The filter basket of a pool robot is held down by two magnets, each at the bottom of a blind well in the basket's floor. This part shuts one well.
- Well: Ø15.4 at the mouth, 12.3 deep, narrowing by 0.6° a side; the basket is polypropylene.
- Magnet: Ø15 x 3, flat on the well's floor. It must not rise or rattle.
- The basket's floor must be smooth afterwards, so that dirt rinses off.
- Chlorinated water must never reach the magnet, whose plating it would eat.
- No service: the joint is permanent.
- 60,000 a year.

A permanent, watertight joint to a polypropylene basket is best made by welding, and that asks for the same plastic. The plug is therefore injection moulded in PP and welded in flush with the floor.

It fills the 9.3 left above the magnet. Solid, it would sink in as it cooled and leave a dimple in the floor, so it is a cup turned upside down: a top 2 thick, with a skirt 2 thick that stands on the magnet's edge and holds it down. The outside is 15.2 across at the top and tapers by 0.6 degrees like the well. The well's own 15.4 would leave no play: on so slight a taper, a plug only 0.05 too wide wedges 2.4 above its seat unless it is forced, so that it stands proud of the floor and leaves the magnet loose. The weld runs round the mouth, where a hot ring melts plug and floor together across the gap of 0.1 a side.

CAD program (build123d, mm):

```python
"""Magnet plug. Welded into a foot of the basket, flush with its floor, it holds the magnet down and seals it in; its top is z = 0."""

from math import copysign, radians, tan
from build123d import *

WALL = 3.5  # chassis, shell and motor box
THIN = 3  # lids, covers, wheels and the basket
RIB = 2
DRAFT = 0.6  # degrees, on ribs, bosses and bores
FLOOR_Z = 20
FLOOR_TOP = FLOOR_Z + WALL
BALLAST_T = 3
MAGNET_T = 3
BASKET_Z = 37
MAGNET_SKIN = 1.2
MAGNET_WELL = 15.4
PLUG_D = MAGNET_WELL - 0.2  # drops freely onto the magnet; the weld closes the gap


def level(z):
    return Plane.XY.offset(z)


def lean(height, angle=DRAFT):
    return height * tan(radians(angle))


def peg(plane, at, d, height, draft=DRAFT):
    foot = Plane(plane.from_local_coords((*at[:2], 0)), plane.x_dir, plane.z_dir * copysign(1, height))
    if not draft:
        return Solid.make_cylinder(d / 2, abs(height), foot)
    return Solid.make_cone(d / 2, d / 2 - lean(abs(height), draft), abs(height), foot)


def bosses(plane, spots, d, height, draft=DRAFT):
    add([peg(plane, at, d, height, draft) for at in spots])


def bores(plane, spots, d, height, draft=0):
    add([peg(plane, at, d, height, draft) for at in spots], mode=Mode.SUBTRACT)


def magnet_seat():
    return FLOOR_TOP + BALLAST_T + MAGNET_SKIN


deep = magnet_seat() + MAGNET_T - BASKET_Z - THIN
with BuildPart() as plug:
    bosses(level(0), [(0, 0)], PLUG_D, deep)
    bores(level(deep), [(0, 0)], PLUG_D - 2 * RIB, -deep - RIB, DRAFT)

result = plug.part
```
